- A porter frees a robot's wheel brake by lifting a lever through a window in the base cover. This part closes off the space behind the window: fingers reach the lever, not the wheel.
- Datum: robot's centre, x to its left, y to its rear, heights from the floor.
- Cover: 3 mm wall, a cone of 312 outer radius at height 80, leaning in 4 degrees. The window is 34 wide, 68 high, with 4 mm corners, centred at height 127 and 118.5 degrees round from straight ahead.
- Lever: flat, between x = 264 and 267. It pivots at y = 0, height 85, and reaches 160 back to a 10 mm wide tip. It stands 13 degrees above level, 22 when lifted.
- Pivot and lever also ride 10 mm up and down with the wheel.
- Load: finger pressure only. Indoors, wiped clean.
- 100 a year.

The lever crosses the cover far from square, and the cover is a cone. That gives a pocket with a skewed slot and a curved seat, which sintered PA12 makes without a tool.

The cavity matches the window, 34 x 68, and its floor lies 15 below the skin: room for a fingertip round the lever. Walls and floor are 2 mm.

A flange follows the inside of the cover with a 0.1 mm glue line. It laps 10 mm past the window at each side and 3 above and below.

The slot is 6 mm across the lever's thickness, so 1.5 stays free on each side. It is 67 high, since the tip sweeps from 106 to 160 above the floor once the wheel's travel is added.

The slot meets the floor about 60 degrees off square, which would leave a knife edge. Its last 1.5 mm is therefore cut square to the floor.

The model, in CadQuery:

```python
"""Left lever pocket."""

import math
import cadquery as cq

BOND = 0.1  # glue line
SHELL = 3  # wall of the formed shells
COVER_R = 312
COVER_Z = 80
COVER_RIM_Z = 177
COVER_TOP = 184
COVER_DRAFT = 4
POCKET_ANGLE, POCKET_Z, POCKET_WINDOW, POCKET_DEEP, POCKET_WALL, POCKET_LAP, POCKET_PLAY, POCKET_LAND = 118.5, 127, (34, 68, 4), 15, 2, 10, 1.5, 1.5  # for the brakes' levers
TRACK = 460
RELEASE_AT = 30
RELEASE_T = 4
LEVER_T = 3


def pad(plane, w, h, r, amount):
    """A rounded rectangle extruded from the plane."""
    outline = cq.Sketch().rect(w, h).vertices().fillet(r)
    return cq.Workplane(plane).placeSketch(outline).extrude(amount)


def turned(*profile):
    """A revolve about z of the corners (radius, z)."""
    return cq.Workplane("XZ").polyline(profile).close().revolve(360, (0, 0), (0, 1))


def tan(degrees):
    return math.tan(math.radians(degrees))


def cover_radius(z):
    return COVER_R - (z - COVER_Z) * tan(COVER_DRAFT)


def on_cover(angle, z):
    return cq.Location((0, 0, 0), (0, 0, 1), angle) * cq.Location((0, -cover_radius(z), z), (1, 0, 0), 90 - COVER_DRAFT)


def make_left_lever_pocket():  # bonded behind the cover's window: a finger reaches the lever, and not the wheel
    skin, (wide, high, r), wall = cq.Plane(on_cover(POCKET_ANGLE, POCKET_Z)), POCKET_WINDOW, POCKET_WALL
    lever = TRACK / 2 + RELEASE_AT + RELEASE_T
    near, far = lever - POCKET_PLAY, lever + LEVER_T + POCKET_PLAY
    slot = pad(skin, 3 * wide, high - 1, r, -2 * POCKET_DEEP).intersect(
        cq.Workplane(origin=(near, 0, COVER_Z)).box(far - near, COVER_R, COVER_TOP - COVER_Z, centered=False)
    )

    # the slot crosses the floor at a slant, and ends on a square land
    land = cq.Workplane(skin).workplane(offset=-POCKET_DEEP - wall + POCKET_LAND)
    origin, x_dir, y_dir = land.plane.origin, land.plane.xDir, land.plane.yDir
    end = (high - 1) / 2
    corners = [
        ((x - origin.x - y * y_dir.x) / x_dir.x, y)
        for x, y in ((near, -end), (far, -end), (far, end), (near, end))
    ]
    mouth = land.polyline(corners).close().extrude(-wall)

    return (
        pad(skin, wide + 2 * wall, high + 2 * wall, r + wall, -POCKET_DEEP - wall)
        .union(pad(skin, wide + 2 * POCKET_LAP, high + 3 * wall, r, -2 * SHELL - 1))
        .intersect(
            turned(
                (0, COVER_Z),
                *[(cover_radius(z) - SHELL - BOND, z) for z in (COVER_Z, COVER_RIM_Z)],
                (0, COVER_RIM_Z),
            )
        )
        .cut(pad(skin, wide, high, r, -POCKET_DEEP))
        .cut(slot)
        .cut(mouth)
    )


result = make_left_lever_pocket()
```
